- A busbar tap-off box may sit only at the right place on its trunking. This pin on the box enters an upright slot beside the outlet and places the box lengthwise.
- Slot: made for a pin of 8 mm diameter.
- Pin stands square on the rear face of a 4 mm bracket, over a 4.5 mm hole. That face is 28 mm ahead of the trunking's face when the box is home.
- Sequence: the box is first hung 22 mm off the trunking, then drawn straight in. The pin must not pass the plane of the trunking's face until the drawing-in starts.
- The box may hang slightly off line, so the pin has to find the slot.
- Load: sideways guiding force, and any cable pull along the trunking that the clamps' friction doesn't hold.
- Dry machine halls; 1,000 a year.

The slot asks for 8 mm, which is a stock size of bright bar. So the pin is a length of 11SMnPb30 whose outside stays as drawn; the lathe only turns the nose, faces the foot and drills and taps it. This steel cuts with short chips, which suits a small threaded part.

The length follows from the mounting sequence: 28 mm to the trunking's face plus the 22 mm draw makes 50 mm. The tip is then level with that face while the box hangs, and enters only as the box is drawn in.

The last 6 mm taper from 8 to 4 mm diameter. A tip that is up to 2 mm off line still meets the slot and centres itself.

The foot is flat and has an M4 thread in a hole 10 mm deep. One screw through the bracket holds the pin, and with the thread inside, the foot bears on the bracket out to its full 8 mm against side load.

CAD program (build123d, mm):

```python
"""Coding pin. Enters an upright slot beside the outlet, and places the box along the trunking."""

from build123d import *

CODE_D = 8
CODE_L = 50
CODE_NOSE = 6
CODE_TAP = 10


def turned(*profile):
    """A corner of the profile is (r, z), or (r, z, radius) if it is rounded."""
    with BuildPart() as piece:
        with BuildSketch(Plane.XZ) as section:
            Polygon(*(corner[:2] for corner in profile), align=None)
            for r, z, radius in (corner for corner in profile if len(corner) == 3):
                fillet(section.vertices().sort_by_distance((r, z))[0], radius)
        revolve(axis=Axis.Z)
    return piece.part


r = CODE_D / 2

result = turned((2, 0), (r, 0), (r, CODE_L - CODE_NOSE), (r / 2, CODE_L), (0, CODE_L), (0, CODE_TAP), (2, CODE_TAP))
```
